One end of a toy rover's idler beam has a cross-shaped hole, while the rail that it lies against has round ones. A small connector must join the two and be removable by hand. From the joint plane, the rail spans 0.1 to 7.9 mm on one side; its hole is 4.9 mm, with a counterbore 6.26 mm wide and 0.6 mm deep at both faces. The beam spans the same distance on the other side; its cross hole narrows to 4.74 mm over the tips, with 1.86 mm arms, and has no counterbore. Neither end may stand out. When the wheel lands hard, the beam pries on this joint with about 15 N across the axis. The yearly need is 200,000.

Two different holes call for two different ends on one moulded acetal piece, tough and springy enough for both.

The cross end is 4.78 mm over its tips, 0.04 mm more than the hole at its tightest, so it grips. Its 1.84 mm arms slide in freely yet stop the pin turning in the beam. The last 0.8 mm tapers to find the hole.

The round end is 4.8 mm thick, hollow and slotted. Its two lips, 5.5 mm across, click into the rail's far counterbore, and four ribs take up the play. Only the rail has a counterbore, so the collar stands on that side alone, 0.65 mm thick, and the cross end starts flush at the joint.

The 15 N is light, though it bends the pin: from the middle of the beam to the foot of the slot it has a lever of 4 + 1.5 = 5.5 mm, and 83 N mm on the slotted wall's section modulus of 5.7 mm³, taken its weaker way, gives about 15 MPa, a quarter of the 60 MPa or so at which acetal yields. The bore stops at the collar and leaves the cross end solid, so the mould needs a single side core.

The part in OpenSCAD (millimetres):

```openscad
// Axle pin. A cross axle below the origin, a friction pin above.

$fn = 96;
eps = 0.01;

U = 8; // hole pitch
DRAFT = 0.6;
CBORE_DEPTH = 0.6; // 0.8 leaves too deep a thin rim to fill
AXLE_D = 4.78;
AXLE_ARM = 1.84;
AXLE_FILLET = 0.3;
END_GAP = 0.1; // each end of a piece stays this far inside the grid
NOSE_L = 0.8;
NOSE_ANGLE = 25;
PIN_D = 4.8; // free in the rail's 4.9 hole
PIN_BORE = 3.2;
RIB_D = 5; // only four thin ribs on the sprung walls rub in a hole
RIB_R = 0.8;
TIP_RIBS = [3.6, 6.8];
LIP_D = 5.5; // two crescent lips, each bent in by 0.3: about 15 N to push in, 20 N to pull out
LIP_R = 2.35;
LIP_L = 0.75;
COLLAR_D = 6;
COLLAR_L = 2 * CBORE_DEPTH + END_GAP;
GATE_FLAT = LIP_D / 2; // a flat on the collar keeps the gate's scar off the counterbore
SLOT_W = 1.2;
SLOT_L = 6.4;

// A closed half section (radius, z), revolved about Z.
module turned(points) {
    rotate_extrude() polygon(points);
}

module friction_rib(z0, z1) {
    turned([
        [0, z0], [RIB_R - 0.15, z0], [RIB_R, z0 + 0.7],
        [RIB_R, z1 - 0.5], [RIB_R - 0.15, z1], [0, z1]
    ]);
}

// The slotted end of a friction pin, from z = 0 through one hole.
// Its lips, ramped on both sides, click into the far counterbore.
module prong() {
    tip = U - END_GAP;
    rise = (LIP_D - PIN_D) / 2;
    foot = tip - LIP_L;

    difference() {
        union() {
            turned([
                [0, 0], [PIN_D / 2, 0], [PIN_D / 2, tip - 0.3],
                [PIN_D / 2 - 0.2, tip], [0, tip]
            ]);
            for (way = [-1, 1])
                translate([0, way * (LIP_D / 2 - LIP_R), 0])
                    turned([
                        [0, foot - 0.1], [LIP_R - rise - 0.1, foot - 0.1],
                        [LIP_R, foot + rise], [LIP_R - 0.3, tip], [0, tip]
                    ]);
            for (a = [45 : 90 : 315])
                rotate([0, 0, a])
                    translate([RIB_D / 2 - RIB_R, 0, 0])
                        friction_rib(TIP_RIBS[0], TIP_RIBS[1]);
        }

        // bore, narrowing toward the collar
        translate([0, 0, -eps])
            cylinder(
                h = tip + 2 * eps,
                r1 = PIN_BORE / 2 - (tip + eps) * tan(DRAFT),
                r2 = PIN_BORE / 2 + eps * tan(DRAFT)
            );

        // slot, round at its foot and open at the tip
        rotate([90, 0, 90])
            linear_extrude(2 * LIP_D, center = true)
                hull()
                    for (z = [tip - SLOT_L + SLOT_W / 2, tip + SLOT_W / 2])
                        translate([0, z]) circle(d = SLOT_W);
    }
}

// One corner between the arms of the cross, its fillet going from r1 to r2.
module corner(z0, z1, r1, r2) {
    near = AXLE_ARM / 2 + AXLE_FILLET;
    hull()
        for (x = [near, AXLE_D], y = [near, AXLE_D])
            translate([x, y, z0]) cylinder(h = z1 - z0, r1 = r1, r2 = r2);
}

// A cross axle from z0 to z1, with a tapered nose at z0.
module axle_body(z0, z1) {
    low = z0 + NOSE_L;
    slope = tan(NOSE_ANGLE);

    difference() {
        turned([
            [0, z0], [AXLE_D / 2 - NOSE_L * slope, z0],
            [AXLE_D / 2, low], [AXLE_D / 2, z1], [0, z1]
        ]);
        for (a = [0 : 90 : 270])
            rotate([0, 0, a]) {
                corner(low - eps, z1 + eps, AXLE_FILLET, AXLE_FILLET);
                corner(z0 - eps, low, AXLE_FILLET + (NOSE_L + eps) * slope, AXLE_FILLET);
            }
    }
}

module collar() {
    difference() {
        cylinder(h = COLLAR_L / 2, d = COLLAR_D);
        translate([-COLLAR_D, GATE_FLAT, -COLLAR_L])
            cube([2 * COLLAR_D, COLLAR_D, 2 * COLLAR_L]);
    }
}

union() {
    collar();
    prong();
    axle_body(END_GAP - U, eps);
}
```
